The tray holds a toy's solar panel and lets a child set its slope. Datum: middle of the pivot axis; x across, y to the free edge, z up; mm.

- Panel: board 30 x 34 x 1.4, underside at z 0, middle at y 14. Its epoxy stops 0.7 short of the 30 mm edges. Two solder pads, 0.6 high, lie at x 8, y 4 and 7, with 0.6 leads that get tugged.
- Two rigid side arms, inner faces at |x| 16.5, have eyes of 2.7 on the axis. A ramp from behind leads to each, over a land at |x| 17.55.
- In those faces, nine vee grooves run along y, 0.6 apart and 0.3 deep, the middle one at z 0.
- It must hold at several slopes from -90 to 90 degrees against its weight, about 1 N mm.
- The toy's flat back is at y -8.
- It is fitted without tools and must not come off in play.
- 50,000 a year, used at up to 50 °C.

The side arms are rigid, so the tray has to give. A slit frees the front 16 mm of each side wall as a leaf spring, with a 2.6 mm pin that ends at |x| 18.45. The pin must spring in 0.9 mm to pass the land. Once the panel is in, the leaf has only 0.55 mm, so the panel locks the tray.

A cone on each leaf sits 2.4 mm ahead of the axis. Grooves 0.6 mm apart then hold it at 0, 15, 30, 49 and 90 degrees both ways. The leaf stays slightly bent, and whether it relaxes in the heat is to be tested.

ABS bends enough for leaves and clips. Windows in the floor let the steel form the two clips' undersides, so an open-and-shut tool will do. The clips cover 0.5 mm of the board. A well under the pads takes a knot in the leads above a 1.5 mm hole. The front skirt is cut to z -6.1: its corner swings at 7.5 mm radius and clears the back.

CAD program (CadQuery, mm):

```python
"""Tray."""

import math
import cadquery as cq

WALL = 1.2
RIB = 1.0
DRAFT = 1.0
FINE_DRAFT = 0.6  # ribs, bores and slots
SHUT_OFF = 3.0  # the lean of faces on which cavity and core shut
SLIP = 0.1  # the root of each detent cone is sunk this far into its leaf
GAP = 0.2  # the relief cut beside the panel starts this far inside each side wall's inner face
LEAD_IN, FUNNEL = 0.3, 0.6
TORSO_HALF = 20.7
BACK_DEPTH = 14.0
BRACKET_X = 16.4
TRAY_Y = 22.0
TRAY_HALF, TRAY_FRONT, TRAY_REAR = 16.25, -4.4, 32.5
TRAY_RIM, TRAY_SKIRT, TRAY_WALL, SIDE_RIM = 1.3, 6.7, 1.3, 1.1
TRAY_ROUND = 0.5
TRAY_FLOOR = 1.0
TRAY_PIN = 2.6
TRAY_PIN_LONG = 2.2
TRAY_PIN_EDGE = 0.15
SPRING_ROOT, SPRING_SLIT = 11.5, 1.8  # ahead of this each side wall is free of the floor, as a leaf spring
SPRING_ROOM = 0.55  # once the panel is in, a leaf can give only this much, and its pin is locked in the eye
NOTCH_PITCH = 0.6
DETENT_R, DETENT_PRESS, DETENT_TIP = 2.4, 0.25, 0.15  # a cone on each leaf, drawn into its groove by the leaf's preload
CLIP_WIDE, CLIP_HOOK, CLIP_TOP, CLIP_ROOT = 7.5, 0.65, 2.7, -4.8
HOOK_WIDE = 6.6  # each clip narrows to its hook, between slits that widen upward
SKIRT_STEP = (-2.5, -6.1)  # ahead of this the skirt is shorter, to swing past the back
CLIP_PLAY, CLIP_LAND = 0.2, 0.2
CLIP_WINDOW = 1.6
CLIP_FACES = ((TRAY_FRONT + TRAY_WALL, 1), (TRAY_REAR - TRAY_WALL, -1))  # y of each clip's inner face, and the way that it looks
WELL_WIDE, WELL_DEEP, WELL_HOLE = 4.0, 3.4, 1.5  # the knot in the panel's leads lies in a well, over a hole too small for it
PANEL_WIDE = 30.0
PANEL_BOARD = 1.4
PANEL_Y = (TRAY_FRONT + TRAY_REAR) / 2
PAD_X, PAD_Y, PAD_PITCH = 8.0, 5.5, 3.0  # the panel's solder pads
EYE_X = BRACKET_X + (TRAY_Y - DETENT_R - BACK_DEPTH) * math.tan(math.radians(FINE_DRAFT))  # the side arm's inner face at the detent


def at_x(x, y=0):
    """Workplane with (y, z) as seen from +x; it extrudes toward +x."""
    return cq.Workplane("YZ", origin=(x, y, 0))


def block(z, across, up, length, taper=0):
    """A block that spans the two ranges at height z; a negative taper widens it, with sharp corners."""
    wide, deep = abs(across[1] - across[0]), abs(up[1] - up[0])
    base = cq.Workplane("XY", origin=(sum(across) / 2, sum(up) / 2, z)).rect(wide, deep)
    if taper == 0:
        return base.extrude(length)
    grow = -2 * abs(length) * math.tan(math.radians(taper))
    return base.workplane(offset=length).rect(wide + grow, deep + grow).loft(ruled=True)


outline = (
    cq.Sketch()
    .rect(2 * TRAY_HALF, TRAY_REAR - TRAY_FRONT)
    .vertices()
    .fillet(1)
    .reset()
)
middle = cq.Workplane("XY", origin=(0, PANEL_Y, 0))
rim = middle.placeSketch(outline).extrude(TRAY_RIM, taper=DRAFT).faces(">Z").edges().fillet(TRAY_ROUND)
skirt = middle.placeSketch(outline).extrude(-TRAY_SKIRT, taper=FINE_DRAFT)
along = (TRAY_FRONT + TRAY_WALL, TRAY_REAR - TRAY_WALL)
tray = (
    rim.union(skirt)
    .cut(block(0, (SIDE_RIM - TRAY_HALF, TRAY_HALF - SIDE_RIM), along, TRAY_RIM))
    .cut(block(-TRAY_FLOOR, (TRAY_WALL - TRAY_HALF, TRAY_HALF - TRAY_WALL), along, -TRAY_SKIRT, -FINE_DRAFT))
    .cut(block(SKIRT_STEP[1], (-TORSO_HALF, TORSO_HALF), (2 * TRAY_FRONT, SKIRT_STEP[0]), -WALL, -DRAFT))
)

# Steel comes up through these windows to form the underside of each hook.
window = CLIP_WIDE / 2 + RIB + FUNNEL
for end, way in CLIP_FACES:
    tray = tray.cut(block(0, (-window, window), (end, end + way * CLIP_WINDOW), -TRAY_FLOOR))

for end, way in ((TRAY_FRONT, 1), (TRAY_REAR, -1)):
    for side in (-1, 1):
        slit = (side * CLIP_WIDE / 2, side * (CLIP_WIDE / 2 + RIB))
        tray = tray.cut(block(CLIP_ROOT, slit, (end, end + way * TRAY_WALL), CLIP_TOP - CLIP_ROOT, -SHUT_OFF))

for end, way in CLIP_FACES:  # hooks over the panel's board
    under = PANEL_BOARD + CLIP_PLAY
    hook = [(0, under), (CLIP_HOOK, under), (CLIP_HOOK, under + CLIP_LAND), (-0.1, CLIP_TOP), (0.1 - TRAY_WALL, CLIP_TOP), (0.05 - TRAY_WALL, 0), (0, 0)]
    tray = tray.union(at_x(-HOOK_WIDE / 2).polyline([(end + way * y, z) for y, z in hook]).close().extrude(HOOK_WIDE))

# The room under the panel's solder pads, and the hole in its floor.
pads = cq.Workplane("XY", origin=(PAD_X, PAD_Y, 0))
well_floor = pads.workplane(offset=-WELL_DEEP)
tray = (
    tray.union(
        pads.workplane(offset=-TRAY_FLOOR)
        .slot2D(PAD_PITCH + WELL_WIDE + 2 * RIB, WELL_WIDE + 2 * RIB, 90)
        .extrude(TRAY_FLOOR - WELL_DEEP - RIB, taper=DRAFT)
    )
    .cut(pads.slot2D(PAD_PITCH + WELL_WIDE, WELL_WIDE, 90).extrude(-WELL_DEEP, taper=DRAFT))
    .cut(well_floor.circle(WELL_HOLE / 2).extrude(-RIB))
    .cut(well_floor.circle((WELL_HOLE + LEAD_IN) / 2).extrude(-LEAD_IN, taper=30))
)

for side in (-1, 1):  # the leaf springs, each with its pin and its detent cone
    inner, front = TRAY_HALF - TRAY_WALL, TRAY_FRONT - SPRING_SLIT
    slot = (
        cq.Workplane("XY", origin=(side * (inner - SPRING_SLIT / 2), (front + SPRING_ROOT) / 2, TRAY_RIM))
        .slot2D(SPRING_ROOT - front, SPRING_SLIT, 90)
        .extrude(-TRAY_RIM - TRAY_SKIRT, taper=-FINE_DRAFT)
    )
    relief = [(inner - GAP, TRAY_FRONT), (PANEL_WIDE / 2 + SPRING_ROOM, TRAY_FRONT), (PANEL_WIDE / 2 + SPRING_ROOM, -DETENT_R),
              (TRAY_HALF - SIDE_RIM, SPRING_ROOT / 2), (inner - GAP, SPRING_ROOT / 2)]
    tray = tray.cut(slot).cut(cq.Workplane("XY").polyline([(side * x, y) for x, y in relief]).close().extrude(TRAY_RIM))

    root = TRAY_HALF - TRAY_ROUND
    shank = TRAY_PIN_LONG + TRAY_ROUND - TRAY_PIN_EDGE
    tray = tray.union(at_x(side * root).circle(TRAY_PIN / 2).extrude(side * shank))
    tray = tray.union(at_x(side * (root + shank)).circle(TRAY_PIN / 2).extrude(side * TRAY_PIN_EDGE, taper=30))

    high = EYE_X + NOTCH_PITCH / 2 + DETENT_PRESS - DETENT_TIP / 2 - TRAY_HALF + SLIP
    tray = tray.union(at_x(side * (TRAY_HALF - SLIP), -DETENT_R).circle(DETENT_TIP / 2 + high).extrude(side * high, taper=45))

result = tray
```
